A 50 Hz transformer core is built from five packets, each 14 mm thick, side by side. Each packet is this piece plus a straight bar that closes its open end. Every second packet is turned end for end.

Measured from the centre of the finished core:

- The coil's bore is 65 × 71 mm, the 71 along the stack. The coil is 123 mm wide outside and reaches 48 mm up and down.
- Four tie bolts in 10 mm insulating sleeves pass through the stack at 80 mm to each side, 64 mm up and down.
- The core stands on two steel rails, which begin 85 mm to each side.
- Peak flux through the coil is 6.2 mWb at worst; keep it under 1.7 T.
- It works in oil at up to 85 °C, and losses matter, as it is always on.
- 3,000 packets a year.

An alternating flux needs thin sheets, so the packet is about 50 stampings of 0.27 mm grain-oriented steel. At 3,000 packets a year a press tool is well used.

The middle tongue is 64 mm wide, which leaves 0.5 mm a side in the coil. Over the 70 mm stack, with 4% lost between sheets, 6.2 mWb gives 1.44 T. That leaves room for the back, where the flux crosses the grain.

Half the flux returns on each side, so the outer limbs and the back are half the tongue's width, 32 mm. The windows are 32 × 96 mm: the coil fills their height and clears the outer limb by 2.5 mm. This makes the piece 192 mm wide and 128 high, and its corners stand 11 mm onto each rail.

The 10.5 mm bolt holes lie in the middle of the two closed corners. When a packet is turned over, they line up with the holes in its neighbour's closing bar.

The model, in OpenSCAD:

```openscad
// E core. One packet; E and yoke change ends from packet to packet.
// Drawn back down, z up, y along the stack. The origin is the middle of the back's outer edge, 80 mm below the finished core's centre.

$fn = 96;

TONGUE = 64;
STACK = 70;
PACKETS = 5;
TIE_X = 80;
TIE_SLEEVE = [8.2, 10];
TIE_HOLE = TIE_SLEEVE[1] + 0.5;

LIMB = TONGUE / 2;
WINDOW_H = 1.5 * TONGUE;
PACKET = STACK / PACKETS;
eps = 0.01;

module lamination() {
    difference() {
        translate([-3 * LIMB, 0])
            square([6 * LIMB, LIMB + WINDOW_H]);

        for (s = [-1, 1]) {
            // Window, open at the top
            translate([s * 1.5 * LIMB - LIMB / 2, LIMB])
                square([LIMB, WINDOW_H + eps]);

            // Tie hole
            translate([s * TIE_X, LIMB / 2])
                circle(d = TIE_HOLE);
        }
    }
}

rotate([90, 0, 0])
    linear_extrude(height = PACKET, center = true)
        lamination();
```
